The user sets a pipette's volume by turning this part, whose lower end is the upper stop of the plunger. Heights are in mm from the top face of a fixed nut.

- The nut is hard-anodised aluminium, M8 x 1.25, threaded from 0 down to -8.1. Below that its bore is 9.6 mm.
- At 10 µL the lower end stands at -10.5, and each microlitre less lowers it by 1.25 mm. Travel must end at 0.2 and 10.3 µL.
- The upper limit is a ring pressed on the lower end, which meets the thread's lower edge. The ring is 9 mm outside, 6.00 mm inside and 1.9 mm thick.
- A plunger flange, 9 mm across, rests on the lower end, not on the ring, with up to 9.8 N. This must not shift the setting.
- A hexagonal rod, 3.5 mm across flats, turns the part with about 30 N·mm and slides through it.
- Above the nut, the room is 12.8 mm across and ends at +14.5.
- Autoclaved at 121 °C; 5,000 a year.

The rod must turn this screw yet slide freely through it, so the screw is hollow with a hexagon inside. The hexagon is 3.56 mm across flats and only the lowest 10 mm long. Above it a 4.2 mm bore clears the rod's 4.04 mm corners and gives the broach somewhere to run out. The 0.06 mm of play lets the screw turn about 1.8° either way, or 0.005 µL.

It is turned from 303 stainless, which cuts cleanly, bears steam and runs well in anodised aluminium. The thread rises 1.25 / (3.14 x 7.19) = 0.055, so it holds itself against the spring at any friction above about 0.06.

The head's underside is 22.75 mm from the lower end, which puts the bottom stop at 0.2 µL. A relief 2 mm long under the head lets it seat flat on the nut. At the top setting the 1.5 mm head stays 0.4 mm below the ceiling.

The ring's seat is 6.04 mm across and 2 mm long. The 1.9 mm ring sits back by 0.1 mm, so the flange touches only the screw.

The part in build123d (millimetres):

```python
"""Volume screw, drawn upright with z = 0 at its lower end, which stands 10.5 below the nut's top face at 10 microlitres.
SEAT, NUT_TOP, SCREW_END, SCREW_HEAD and SCREW_TOP are heights above the handle's foot, 34 below that face."""

from functools import cache
from build123d import *

SCREW_D, LEAD = 8, 1.25
STROKE = 10 * LEAD
SET_TRAVEL = 9.8 * LEAD
NUT_TOP = 34
SEAT = 8.5
FLANGE_T = 2.5
SCREW_END = SEAT + STROKE + FLANGE_T
SCREW_HEAD = NUT_TOP + SET_TRAVEL
SCREW_TOP = SCREW_HEAD + 1.5
SCREW_HEAD_D = 10
ROD_AF = 3.5
RING_FIT = 6.04
RING_SEAT = 2
HEX_BORE, HEX_L, CLEAR_D = ROD_AF + 0.06, 10, 4.2


def turned(*points):
    """A body of revolution about z from (radius, height) corners."""
    with BuildPart() as body:
        with BuildSketch(Plane.XZ):
            Polygon(*points, align=None)
        revolve(axis=Axis.Z)
    return body.part


@cache
def make_volume_screw():  # M8
    head, top, r, fit = SCREW_HEAD - SCREW_END, SCREW_TOP - SCREW_END, SCREW_D / 2, RING_FIT / 2
    with BuildPart() as screw:
        add(turned((0, 0), (fit - 0.15, 0), (fit, 0.15), (fit, RING_SEAT), (r - 0.6, RING_SEAT), (r, RING_SEAT + 0.6), (r, head - 2),
                   (r - 0.85, head - 2), (r - 0.85, head), (SCREW_HEAD_D / 2, head), (SCREW_HEAD_D / 2, top), (0, top)))
        with BuildSketch():
            RegularPolygon(HEX_BORE / 2, 6, major_radius=False)
        extrude(amount=top, mode=Mode.SUBTRACT)
        with Locations((0, 0, top)):
            Hole(CLEAR_D / 2, top - HEX_L)
    return screw.part


result = make_volume_screw()
```
